Two 6203 ball bearings on a Ø17 shaft must stand 20 mm apart, held to ±0.04 mm. The spacer sits between their inner rings, which are Ø24.4 outside with 0.6 mm rounded bore edges; shields that stand still begin just beyond. An end screw squeezes the stack with about 2.5 kN, and everything turns at 3,000 rpm. The joint it belongs to is built 100 times a year, with one spacer each.

A plain ring does this. It is turned from free-cutting bar, parted off and faced to 20 mm; only that length needs care.

The outside is Ø22, which keeps it 1.2 mm inside the inner rings' edge and off the shields. The bore is Ø17.2, so it slides over the shaft without a fit of its own. With the bearings' rounded edges inside and a 0.3 mm chamfer outside, the end faces bear between Ø18.2 and Ø21.4, about 100 mm². The clamping force gives 2,500/100 = 25 MPa there, which soft steel carries easily.

The part in build123d (millimetres):

```python
"""Bearing spacer."""

from build123d import *

BREAK = 0.3
BALL_BORE = 17
SPACER_D, SPACER_L, SPACER_PLAY = 22, 20, 0.2


def C(size):
    """A chamfered corner of a turned outline."""
    return "chamfer", size


def section(corners):
    """Half of a turned piece's section, from its corners: (diameter, z), with C() where the corner is chamfered."""
    with BuildSketch(Plane.XZ) as half:
        Polygon(*[(d / 2, z) for d, z, *_ in corners], align=None)
        for d, z, (kind, size) in [c for c in corners if len(c) > 2]:
            corner = half.vertices().sort_by_distance((d / 2, z, 0))[0]
            chamfer(corner, size) if kind == "chamfer" else fillet(corner, size)
    return half.sketch


def ring(bore, d, z0, z1, edge=None):
    """The corners of a plain ring."""
    return [(*corner, C(edge)) if edge else corner for corner in ((bore, z0), (d, z0), (d, z1), (bore, z1))]


SPACER_BORE = BALL_BORE + SPACER_PLAY

with BuildPart() as spacer:
    revolve(section(ring(SPACER_BORE, SPACER_D, -SPACER_L, 0, BREAK)), Axis.Z)

result = spacer.part
```
